The arms of a quadcopter fold for transport. This part is the fixed half of the fold, bolted to the body. Datum: the centre of the face where the opened arm butts against it, x outward along the arm.
- Body wall at x = -80, with a 24 mm hole and M3 threads on a 27 mm square.
- The arm turns 126° on a 4 × 20 mm steel pin, 8.5 mm to one side of the axis. Its tongue, with bushes and brake springs, is 10.4 mm thick.
- A locking sleeve comes over the joint from the arm's side. It has a 32 × 4 mm stub trapezoidal thread, 1.3 mm deep and 9 mm long, which starts at x = -26 when tight, and a 29 mm bore beyond.
- Power and signal wires pass through the middle and need 11 mm.
- A rubber bung for a 20 mm bore, 6 mm long, seals the body's end round the wires.
- Rotor thrust: 45 N across the arm, 295 mm outward from the datum.
- Outdoor use; 40,000 a year.

The thrust gives 13.3 N m at the butt face and 16.9 N m at the wall. A hollow body carries this and the wires together, and at 40,000 a year it is die-cast in A380, with a core from each end.

The flange is 34 mm square and 3.5 mm thick at its screws, with a short pilot for the wall's hole. From there a tube runs outward. Its weakest section is the neck behind the thread, 23.4 mm outside and 18.7 inside: 45 N × 325 mm / 745 mm³ = 20 MPa, which is low for this alloy.

The neck flares at 45° into the 32 mm collar for the thread. Beyond it the barrel is 28.9 mm, so the sleeve's bore slides over it closely. A fork 10.4 mm wide takes the tongue, and the metal in the arm's path is relieved for 126°.

Casting cannot hold the fits, so barrel and thread are turned, butt face and fork milled, and both pin holes reamed in line, 0.02 mm under size to grip the pin.

The model, in CadQuery:

```python
"""Hinge root."""

import math
import cadquery as cq

FOLDS = (126, 126)
TUBE_BORE = 20
ROOT_L, ROOT_D, ROOT_PILOT = 80, 25, 24
ROOT_FLANGE, ROOT_FLANGE_T, ROOT_BOLTS = 34, 3.5, 27
SLEEVE_X = -26
SLEEVE_BORE = 29
THREAD_D, THREAD_PITCH, THREAD_L, THREAD_DEPTH, THREAD_ROOT = 32, 4, 9, 1.3, 1.7  # stub trapezoidal thread, 30 degrees
BARREL_D = SLEEVE_BORE - 0.1
BUTT_STOCK = 0.4
PIN_Y, PIN_D, KNUCKLE_R, TONGUE = 8.5, 4, 4.5, 8
PIN_PRESS = 0.02  # dowels' holes are reamed this much under size
BUSH_T = 0.75
BRAKE_T = 0.45  # a disc spring on each bush brakes the fold
FORK = TONGUE + 2 * (BUSH_T + BRAKE_T)
WIRE_WAY = 12.6


def tan(degrees):
    return math.tan(math.radians(degrees))


def about_x(points):
    """A half section of (x, radius), revolved about X."""
    return cq.Workplane("XY").polyline([(x, -r) for x, r in points]).close().revolve(360, (0, 0, 0), (1, 0, 0))


def relief_section(z, grow):
    """The outline of the fold relief at height z, with its sides moved out by grow and its corners kept sharp."""
    angle = math.radians(90 + FOLDS[0] / 2)
    c, s = math.cos(angle), math.sin(angle)
    r, butt = KNUCKLE_R - grow, BUTT_STOCK - grow

    def on_stop(along):
        return (along * c - grow * s, PIN_Y + along * s + grow * c)

    stop = on_stop(math.sqrt(r ** 2 - grow ** 2))
    far = on_stop(26 + grow * (1 - c) / s)
    foot = (butt, PIN_Y - math.sqrt(r ** 2 - butt ** 2))
    return (
        cq.Workplane("XY", origin=(0, 0, z))
        .moveTo(*stop)
        .lineTo(*far)
        .lineTo(30 + grow, far[1])
        .lineTo(30 + grow, -20 - grow)
        .lineTo(butt, -20 - grow)
        .lineTo(*foot)
        .threePointArc((r, PIN_Y), stop)
        .close()
        .val()
    )


def fold_relief():
    """All that lies beyond a knuckle and its butt face as cast, with the wedge that closes when the arm is folded."""
    half = cq.Solid.makeLoft([relief_section(0, 0), relief_section(20, 20 * tan(0.8))])
    return cq.Workplane(obj=half).mirror("XY", union=True)


def thread_grooves():
    """The turns of a right-hand groove about the arm; it opens outward from its root's radius."""
    root = THREAD_D / 2 - THREAD_DEPTH
    deep = THREAD_DEPTH + 0.3
    half, mouth = THREAD_ROOT / 2, THREAD_ROOT / 2 + deep * tan(15)
    helix = cq.Workplane(obj=cq.Wire.makeHelix(THREAD_PITCH, THREAD_PITCH, root))
    turn = (
        cq.Workplane("XZ")
        .polyline([(root, -half), (root + deep, -mouth), (root + deep, mouth), (root, half)])
        .close()
        .sweep(helix, isFrenet=True)
        .rotate((0, 0, 0), (0, 1, 0), 90)
    )
    return [turn.translate((SLEEVE_X + k * THREAD_PITCH, 0, 0)) for k in range(-1, 3)]


def flange():
    """A cast flange, drafted from its middle; it has its nominal thickness at its screws."""
    half = ROOT_FLANGE / 2
    lean = math.atan(0.2 / half)
    centre = half - 10 / math.cos(lean)
    u, v = centre + 10 * math.cos(lean), 10 * math.sin(lean)
    plate = (
        cq.Workplane("YZ", origin=(-ROOT_L, 0, 0))
        .moveTo(half - 0.2, -half)
        .lineTo(u, -v)
        .threePointArc((centre + 10, 0), (u, v))
        .lineTo(half - 0.2, half)
        .lineTo(0.2 - half, half)
        .lineTo(-u, v)
        .threePointArc((-centre - 10, 0), (-u, -v))
        .lineTo(0.2 - half, -half)
        .close()
        .extrude(ROOT_FLANGE_T + 1)
        .edges("|X and (>Z or <Z)")
        .fillet(3.3)
    )
    edge = ROOT_FLANGE_T + (ROOT_BOLTS / 2 - 30) * tan(0.6)
    middle = ROOT_FLANGE_T + ROOT_BOLTS / 2 * tan(0.6)
    crown = (
        cq.Workplane(cq.Plane(origin=(-ROOT_L, 0, 0), xDir=(0, 0, 1), normal=(0, 1, 0)))
        .polyline([(-30, -1), (30, -1), (30, edge), (0, middle), (-30, edge)])
        .close()
        .extrude(20, both=True)
    )
    return plate.intersect(crown)


r, collar, fork = BARREL_D / 2, THREAD_D / 2, FORK / 2
foot, neck, thread_end = ROOT_D / 2 + 1.5, ROOT_D / 2 - 0.8, SLEEVE_X + THREAD_L

root = about_x([
    (-ROOT_L - 4, 0),
    (-ROOT_L - 4, ROOT_PILOT / 2 - 0.5),
    (-ROOT_L - 3.5, ROOT_PILOT / 2 - 0.2),
    (-ROOT_L + 1, ROOT_PILOT / 2 - 0.2),
    (-ROOT_L + 1, foot),
    (ROOT_FLANGE_T - ROOT_L + 0.5, foot),
    (9 - ROOT_L, ROOT_D / 2),
    (SLEEVE_X - THREAD_D / 2 + neck, neck),
    (SLEEVE_X, collar),
    (thread_end, collar),
    (thread_end + 1.5, r),
    (KNUCKLE_R + 1, r),
    (KNUCKLE_R + 1, 0),
])
root = root.union(flange())
root = root.cut(fold_relief())
root = root.cut(
    cq.Workplane("XY", origin=(-KNUCKLE_R - 0.5, 0, -fork)).box(KNUCKLE_R + 10.5, 20, 2 * fork, centered=False)
)
root = root.cut(about_x([(-ROOT_L - 4, 0), (-ROOT_L - 4, TUBE_BORE / 2 + 0.1), (-6, 9), (-6, 0)]))

# wire way
root = root.cut(
    cq.Workplane(
        obj=cq.Solid.makeCone(WIRE_WAY / 2, WIRE_WAY / 2 - 8 * tan(3), 8, cq.Vector(1, -2.5, 0), cq.Vector(-1, 0, 0))
    )
)

for groove in thread_grooves():
    root = root.cut(groove)

# butt face
root = root.cut(
    cq.Workplane("XY", origin=(0, -20, -20)).box(1, PIN_Y - KNUCKLE_R + 20, 40, centered=False)
)

pin_hole = cq.Workplane("XY", origin=(0, PIN_Y, -15)).circle((PIN_D - PIN_PRESS) / 2).extrude(30)
bolt_holes = (
    cq.Workplane("YZ", origin=(-ROOT_L, 0, 0))
    .rarray(ROOT_BOLTS, ROOT_BOLTS, 2, 2)
    .circle(3.4 / 2)
    .extrude(ROOT_FLANGE_T + 1)
)
root = root.cut(pin_hole).cut(bolt_holes)

result = root
```
